- Carries the servo that lifts a robot's tool shaft, and lets a fitter set the belt's tension.
- Datum: motor axis (vertical) and the top of two cast rails, which run along x.
- Rails: from 31 to 43 mm either side of the axis, each with two M4 threads, at x = ±15, y = ±37.
- Motor, standing on top: 60 mm square, 1.2 kg, pilot Ø50 x 3, four Ø5.5 holes on a 70 mm circle in a 6.5 mm flange.
- A belt pulley, Ø38 over its flanges, hangs on the shaft and must pass through with the motor.
- Belt: pulls 110 N along x, 14.5 mm below the rails' top. Peak motor torque is 1.8 N m.
- Adjustment: 2 mm each way along x.
- Hood's inside: 50 mm from the axis on each side.
- 1,000 needed yearly, for dry indoor use.

Everything here is an outline in one plane, so I laser cut it from 6.35 mm steel plate, tap it and zinc it.

Thickness comes from the motor screws. An M5 x 12 passes the 6.5 mm flange and leaves 5.5 mm in the plate, slightly more than one diameter. That is sound in S235 and would be short in aluminium.

The plate is 62 x 86 mm: as long as the motor needs, and out to the rails' outer edges. A Ø50.2 hole centres the motor and lets the Ø38 pulley through, so motor, plate and pulley go in as one unit. A Ø50 hole would leave the Ø50 pilot no clearance: the laser holds about ±0.1 mm in this plate and the zinc takes another 0.02 mm, so many motors wouldn't go in. Drawn at Ø50.2, the smallest hole still measures Ø50.08. The motor sits at most 0.15 mm off centre, which its Ø5.5 screw holes allow and the belt doesn't mind. Four slots, 4.8 mm wide with 4 mm between end centres, give the 2 mm each way. They run along the belt's pull, so the plate can be drawn back with a spring balance and then clamped.

The part in FreeCAD (millimetres):

```python
"""Lift motor plate."""

import math

import FreeCAD as App
import Part
from FreeCAD import Vector

CLEAR = {3: 3.4, 4: 4.5, 5: 5.5, 6: 6.6}
PLATE_T = 6.35
FRAME_60 = dict(side=60, pilot=50, spigot=3, pcd=70, m=5, flange=6.5, shaft=14, reach=30, rotor=34)
LEG_Y = 37
RAIL_HALF = (31, 43)
SLIDE = 4
LIFT_SLOTS = (30, 2 * LEG_Y)
LIFT_PLATE = (62, 2 * RAIL_HALF[1])
PILOT_PLAY = 0.2  # on the diameter: the laser holds 0.1 either way, and the zinc takes 0.02


def polar(radius, degrees, x=0):
    return x + radius * math.cos(math.radians(degrees)), radius * math.sin(math.radians(degrees))


def circle_of(diameter, count, start=0, x=0):
    return [polar(diameter / 2, start + k * 360 / count, x) for k in range(count)]


def slots(x, pitch):
    return [(x + dx * pitch[0] / 2, dy * pitch[1] / 2) for dx in (-1, 1) for dy in (-1, 1)]


def slot(x, y, length, width):
    h, r = length / 2, width / 2
    a, b = Vector(x - h, y - r, 0), Vector(x + h, y - r, 0)
    c, d = Vector(x + h, y + r, 0), Vector(x - h, y + r, 0)
    wire = Part.Wire([
        Part.LineSegment(a, b).toShape(),
        Part.Arc(b, Vector(x + h + r, y, 0), c).toShape(),
        Part.LineSegment(c, d).toShape(),
        Part.Arc(d, Vector(x - h - r, y, 0), a).toShape(),
    ])
    return Part.Face(wire).extrude(Vector(0, 0, PLATE_T))


frame = FRAME_60
size = LIFT_PLATE
pitch = LIFT_SLOTS

plate = Part.makeBox(size[0], size[1], PLATE_T, Vector(-size[0] / 2, -size[1] / 2, 0))
plate = plate.makeFillet(4, [e for e in plate.Edges if e.BoundBox.ZLength > PLATE_T / 2])

cuts = [Part.makeCylinder((frame["pilot"] + PILOT_PLAY) / 2, PLATE_T)]
cuts += [slot(x, y, SLIDE, CLEAR[4] + 0.3) for x, y in slots(0, pitch)]
cuts += [Part.makeCylinder(frame["m"] / 2, PLATE_T, Vector(x, y, 0)) for x, y in circle_of(frame["pcd"], 4, 45)]

result = plate.cut(cuts)
Part.show(result)
```
